A hand knob screws down the heated plate in a thermal cycler's lid. This disc is the part of its slip clutch that turns with the screw. Tightened clockwise, seen from above, the knob should click round at about 0.35 N m. Backing off must always take more than that before it slips.

Three 5 mm steel balls in the knob, 120 degrees apart at 17 mm radius, are each pressed down on the disc with 3.9 N.

The screw's end is 9.94 mm in diameter with flats 8 mm apart. The disc sits on its 14 mm collar, and a circlip groove starts 2 mm above the collar. An acetal ring on the knob slides on the disc's underside. Posts in the knob leave a circle of 42.8 mm free.

Expect several clicks at every run, for years. We make 3,000 cyclers annually, with one disc in each.

The clutch has to slip more easily one way than the other, and the shape of the detents does that. Each is a 4.2 mm hole with a tapered tail on its clockwise side. Tightening, a ball climbs between the tail's edges, which stand 39 degrees to its path. Backing off, it meets the round end head-on. Without friction the tail needs only sin 39° = 0.63 of the round end's torque: 3 x 3.9 N x 17 mm x 0.98 = 0.19 N m against 0.31. Friction should raise the first to about 0.35 N m, which is to be tested.

Twelve detents let all three balls drop in together, every 30 degrees. A ball sinks 1.1 mm into the 2 mm disc, so it never touches the ring below.

With through holes only, the disc can be laser-cut from flat sheet. It is C45 hardened to 50 HRC, because the balls ride on the holes' edges. The 42 mm diameter leaves 1.9 mm outside the holes. The bore's flats have 0.2 mm of play on the screw.

CAD program (FreeCAD, mm):

```python
"""Clutch disc. The balls slip clockwise up the detents' tails; anticlockwise they meet the steep round ends, so that the knob always backs off."""

import math
import FreeCAD as App
import Part
from FreeCAD import Vector

sin, cos = (lambda a, f=f: f(math.radians(a)) for f in (math.sin, math.cos))
SIDES = (-1, 1)


def pairs(x, *others):
    """Places left and right of the middle."""
    return [(s * x, other) for other in others for s in SIDES]


DISC_D = 42
DISC_T = 2
DISC_FLATS = 8
DETENTS = 12
DETENT_R = 17
DETENT_D = 4.2
DETENT_TAIL = 39
SCREW_D = 10
R = SCREW_D / 2

r = DETENT_D / 2
width = DISC_FLATS + 0.2
flats = Part.makeBox(width, 2 * SCREW_D, DISC_T, Vector(-width / 2, -SCREW_D, 0))
holes = [Part.makeCylinder(R + 0.1, DISC_T).common(flats)]

left, right = [Vector(x, y, 0) for x, y in pairs(r * cos(DETENT_TAIL), -r * sin(DETENT_TAIL))]
tip = Vector(0, -r / sin(DETENT_TAIL), 0)
outline = Part.Wire([
    Part.Arc(right, Vector(0, r, 0), left).toShape(),
    Part.LineSegment(left, tip).toShape(),
    Part.LineSegment(tip, right).toShape(),
])
detent = Part.Face(outline).extrude(Vector(0, 0, DISC_T))
detent.translate(Vector(DETENT_R, 0, 0))
for i in range(DETENTS):
    holes.append(detent.rotated(Vector(0, 0, 0), Vector(0, 0, 1), i * 360 / DETENTS))

disc = Part.makeCylinder(DISC_D / 2, DISC_T).cut(holes)

result = disc
Part.show(result)
```
